The left flank of a robotic mower's shell needs a guard along its lower edge, from the nose to the wheel. It takes the knocks and should touch a wall before the wheel does.

x from the drive axle (nose negative), y from the centreline (left negative), z from the ground, mm.
- Shell flank at its lower edge, z = 56: (-434, -77), (-419, -99), (-398, -128), (-371, -161), (-341, -186), (-307, -196), (-264, -198), (-139, -196). It leans inward by 4.5°.
- The shell offers four 3.3 holes, reached from below. Each goes through the 2.5 thick roof of a niche that stands out from the flank and is open at the shell's lower edge. At its roof a niche is 10 wide and reaches 5 outward from the hole's centre; it widens downward by 0.6° a side. The roofs' upper faces are at (-394, -139.5, 61.5), (-330, -194.5, 65.5), (-250, -201.5, 80) and (-168, -199.8, 101).
- Wheel: radius 105 about x = 0, z = 105, with its outer face at y = -210. The shell and this part move 10 toward it in a collision.

Always in the sun. 20,000 a year.

The guard sits in the sun and gets knocked, which suits ASA: it keeps its colour and is tough. Injection moulding gives the long curved shape.

The rail is a hollow ledge with 2.8 mm walls, open below and toward the shell, whose flank it follows with a 0.3 mm gap. Its outer wall leans in by 3° and its foot reaches y = -211, just outside the wheel. The top rises from about 72 mm near the nose to well above 100 mm at the rear, which covers the rising row of screws.

Four bosses, 6.5 mm at the tip, stand on the shell's faces and take 2.9 mm screws from below. Their holes are blind, so no screw shows.

The tail is cut back in steps round the wheel. With the shell pushed back the full 10 mm, its lower corner stands 106 mm from the axle's centre, about 1 mm clear of the 105 mm wheel.

The model, in build123d:

```python
"""Left rail."""

import math
from functools import cache
from build123d import *

DRAFT = 1.0
SKIRT_Z = 56
SHELL_LEAN = 4.5
FLANK = [
    (-455, 0, 151, 4, 162, -424, 0, 187),
    (-452, 28, 151, 4, 162, -421, 24, 187),
    (-445, 55, 152, 4, 163, -415, 46, 187),
    (-434, 77, 152, 4, 164, -407, 63, 187),
    (-419, 99, 153, 5, 166, -395, 80, 188),
    (-398, 128, 156, 5, 170, -368, 100, 195),
    (-371, 161, 158, 5, 175, -328, 113, 205),
    (-341, 186, 160, 6, 179, -301, 117, 210),
    (-307, 196, 162, 8, 182, -284, 119, 211),
    (-264, 198, 164, 12, 188, -254, 122, 214),
    (-200, 197, 168, 21, 200, -198, 133, 220),
    (-139, 196, 172, 30, 217, -136, 138, 228),
]
RAIL_SCREWS = [(-394, 139.5, 61.5, 142), (-330, 194.5, 65.5, 110), (-250, 201.5, 80, 90), (-168, 199.8, 101, 90)]  # x, y, z and the flank's heading
RAIL_WALL, RAIL_LEAN = 2.8, 3
RAIL_PLAN = [(-420, 97, 0), (-408, 143, 8), (-340, 209, 70), (-270, 211, 200), (-90, 210, 0), (-90, 60, 0), (-400, 60, 0)]
RAIL_LEDGE = [(-430, 115, 71.5, 0.0), (-390, 160, 72, 0.12), (-350, 198, 72.5, 0.24), (-308, 209, 77, 0.32), (-260, 209, 87, 0.3), (-205, 208, 101, 0.28), (-140, 207, 118, 0.25), (-85, 207, 132, 0.25)]
RAIL_TAIL = [(-105, SKIRT_Z), (-117, 83), (-141, 83), (-153, 130)]
RAIL_TIP_Y, RAIL_RAKE = 101, 18
SMALL = (2.9, 9.5, 5.5, 2.4, 2.3, 3.3, 6.5)


def tan(degrees):
    return math.tan(math.radians(degrees))


def oblong(x0, x1, y0, y1, r=0):
    return [(x0, y0, r), (x1, y0, r), (x1, y1, r), (x0, y1, r)]


def outline(corners, z, inset=0.0):
    """A level outline through corners (x, y, radius), moved inward by inset."""
    points = [Vector(x, y, z) for x, y, _ in corners]
    hand = math.copysign(1, sum(p.cross(q).Z for p, q in zip(points, points[1:] + points[:1])))
    arcs = []
    for k, (p, (_, _, r)) in enumerate(zip(points, corners)):
        a, b = (points[k - 1] - p).normalized(), (points[(k + 1) % len(points)] - p).normalized()
        bulge, half, middle = math.copysign(1, hand * b.cross(a).Z), math.radians(a.get_angle(b)) / 2, (a + b).normalized()
        p, r = p + middle * (bulge * inset / math.sin(half)), r and max(r - bulge * inset, 0.3)
        arcs.append((p + a * (r / math.tan(half)), p + middle * (r / math.sin(half) - r), p + b * (r / math.tan(half)), r))
    edges = []
    for (start, middle, end, r), following in zip(arcs, arcs[1:] + arcs[:1]):
        edges += [Edge.make_three_point_arc(start, middle, end)] if r else []
        edges.append(Edge.make_line(end, following[0]))
    return Wire(edges)


def prism(corners, z0, z1, draft=DRAFT, inset=0.0, past=0.0):
    """A drafted block that has the outline at z0 and narrows toward z1; past runs it on beyond z0."""
    start = z0 - math.copysign(past, z1 - z0)
    return Solid.make_loft([outline(corners, start, inset - past * tan(draft)), outline(corners, z1, inset + abs(z1 - z0) * tan(draft))], ruled=True)


def peg(d, z0, z1, draft=DRAFT, at=(0, 0)):
    """A drafted boss or core pin that is d across at z0 and narrows toward z1."""
    plane, high = Plane((at[0], at[1], z0), z_dir=(0, 0, z1 - z0)), abs(z1 - z0)
    return Solid.make_cone(d / 2, d / 2 - high * tan(draft), high, plane) if draft else Solid.make_cylinder(d / 2, high, plane)


def across(*runs, reach=300):
    """A side profile carried across the mower. Each run of (x, z) is a spline, or a single corner."""
    runs = [[Vector(x, -reach, z) for x, z in run] for run in runs]
    edges = []
    for run, following in zip(runs, runs[1:] + runs[:1]):
        edges += [Edge.make_spline(run)] if len(run) > 1 else []
        edges.append(Edge.make_line(run[-1], following[0]))
    return Solid.extrude(Face(Wire(edges)), (0, 2 * reach, 0))


def shifted(points, inset):
    """An open line of (u, v) moved to its right by inset."""
    points = [Vector(*p) for p in points]
    normals = [Vector((q - p).Y, -(q - p).X).normalized() for p, q in zip(points, points[1:])]
    moved = [p + (m + n) * (inset / (1 + m.dot(n))) for p, m, n in zip(points, normals[:1] + normals, normals + normals[-1:])]
    return [(p.X, p.Y) for p in moved]


def one(shape):
    """The main solid that a boolean leaves."""
    return max(shape.solids(), key=lambda s: s.volume)


def boss(screw, at, root, tip):
    """A boss for a screw, which has its size at the tip."""
    return peg(screw[6] + 2 * abs(tip - root) * tan(0.5), root, tip, 0.5, at)


def pilot(screw, at, mouth, way, depth=None):
    """The cored hole of a thread-forming screw; way is +1 or -1 along z."""
    return peg(screw[4] + 0.05, mouth, mouth + way * (depth or screw[1] - 1), 0.5, at)


def rail_body(inset):
    ledge = [Wire.make_polygon([(x, 40, 40), (x, 230, 40), (x, 230, z - inset - (230 - y) * fall), (x, 40, z - inset + (y - 40) * fall)]) for x, y, z, fall in RAIL_LEDGE]
    tail = shifted([(RAIL_TAIL[0][0] + 5, SKIRT_Z - 9), *RAIL_TAIL[1:]], -inset)
    side = across(*[[p] for p in tail], [(-440, tail[-1][1])], [(-440, tail[0][1])])
    tip = Plane((0, RAIL_TIP_Y + inset, SKIRT_Z), z_dir=(0, 1, -tan(RAIL_RAKE)))
    wedge = one(prism(oblong(-440, -380, 40, 140), SKIRT_Z - 9, 90, 0).split(tip, Keep.BOTTOM))
    return one(one(one(prism(RAIL_PLAN, SKIRT_Z, 135, RAIL_LEAN, inset, past=inset) & Solid.make_loft(ledge)) & side) - wedge)


@cache
def make_right_rail():
    with BuildPart() as rail:
        add(rail_body(0))
        add(rail_body(RAIL_WALL), mode=Mode.SUBTRACT)
        add([one(boss(SMALL, (x, y), z + 20, z) & rail_body(RAIL_WALL / 2)) for x, y, z, _ in RAIL_SCREWS])
        add([pilot(SMALL, (x, y), z, 1, 8.2) for x, y, z, _ in RAIL_SCREWS], mode=Mode.SUBTRACT)
        add(rail_cut(0.3), mode=Mode.SUBTRACT)
    return one(rail.part)


def rail_cut(gap):
    """The flank that a rail lies against, run straight on past the wheel arch."""
    wires = []
    for z in (SKIRT_Z - 8, 140):
        line = shifted([p[:2] for p in FLANK[2:]] + [(-70, FLANK[-1][1])], (z - SKIRT_Z) * tan(SHELL_LEAN) - gap)
        points = [Vector(x, y, z) for x, y in line]
        wires.append(Wire([Edge.make_spline(points), *Wire.make_polygon([points[-1], (-70, 20, z), (points[0].X, 20, z), points[0]], close=False).edges()]))
    return Solid.make_loft(wires, ruled=True)


with BuildPart() as rail:
    add(make_right_rail().mirror(Plane.XZ))

result = one(rail.part)
```
